A dust hose runs along a robot's forearm, held off to one side. We need the hanger for one of its clamps.

Datum: the underside of a 15 mm plate that sticks out from the forearm. Your part hangs from it. The plate has two 9 mm holes for M8 screws, 20 mm apart along the forearm. The clamp has an M12 stud 14 mm long and a flat foot 32 mm square. Its stud points square to the forearm, parallel to the plate, and sits 315 mm below the datum. The hose lies on the outer side.

Hose weight, pull and the arm's acceleration come to 150 N at the clamp, in any direction. Mass counts, since the arm carries it. One is needed a year.

The clamp's foot is 32 mm square, so a 40 mm square bar gives it a flat seat with 4 mm all round. The same end face has room for two M8 threads 20 mm apart.

The load is light: 150 N × 315 mm = 47 N m at the top, which is under 5 MPa even at the screw holes. Aluminium 6061-T6 is therefore ample, and weighs a third of steel.

The bar is 345 mm long, so 30 mm of metal remains below the stud's centre. The M12 hole is tapped right through, which is simpler than a blind hole and leaves the clamp free to go on either side. The M8 threads are 22 mm deep, as aluminium needs more length than steel.

It is sawn from square bar and drilled in a jig.

CAD program (build123d, mm):

```python
"""Lower bar. The datum, the plate's underside, is at z = 110; z points up to the plate and x along the forearm."""

import math
from collections import namedtuple
from build123d import *

PITCH = {3: 0.5, 4: 0.7, 5: 0.8, 6: 1, 8: 1.25, 10: 1.5, 12: 1.75, 16: 2, 20: 2.5, 24: 3}
TAP_DRILL = {3: 2.5, 4: 3.3, 5: 4.2, 6: 5, 8: 6.8, 10: 8.5, 12: 10.2, 16: 14, 20: 17.5, 24: 21}
Reducer = namedtuple("Reducer", "od pcd screw screws pilot depth flange height hub hub_pcd hub_screw hub_screws spigot input bore ratio")
A3_REDUCER = Reducer(310, 280, 12, 12, 250, 52, 28, 45, 230, 170, 12, 12, 100, 50, 0, 211)
ELBOW_FACES = (-235, -115)
BARREL_FACES = (ELBOW_FACES[1] + A3_REDUCER.height, 110)
BAR = 40
BAR_LENGTHS = (640, 345)
DUCT_Z = -205
HIGH = (Align.CENTER, Align.CENTER, Align.MAX)
ORIGIN = [(0, 0)]


def above(z, x=0, y=0):
    """A face at that height that looks up."""
    return Plane((x, y, z), (1, 0, 0), (0, 0, 1))


def facing_y(way, y, x=0, z=0):
    return Plane((x, y, z), (1, 0, 0), (0, way, 0))


def drill(face, points, d, depth):
    with Locations(face), Locations(*points):
        Cylinder(d / 2, depth, align=HIGH, mode=Mode.SUBTRACT)


def tap(face, points, size, depth, through=False):
    """Tapped holes; a blind one is drilled three pitches deeper."""
    drill(face, points, size, depth)
    if not through:
        drill(face, points, TAP_DRILL[size], depth + math.ceil(3 * PITCH[size]))


def slab(x0, x1, y0, y1, z0, z1, mode=Mode.ADD):
    with Locations((x0, y0, z0)):
        Box(x1 - x0, y1 - y0, z1 - z0, align=Align.MIN, mode=mode)


BAR_END_SCREWS = [(-10, 0), (10, 0)]
length = BAR_LENGTHS[1]
holder_zs = (DUCT_Z,)

top = BARREL_FACES[1]
with BuildPart() as bar:
    slab(-BAR / 2, BAR / 2, -BAR / 2, BAR / 2, top - length, top)
    tap(above(top), BAR_END_SCREWS, 8, 22)
    for z in holder_zs:
        tap(facing_y(1, BAR / 2, 0, z), ORIGIN, 12, BAR, True)

result = bar.part
```
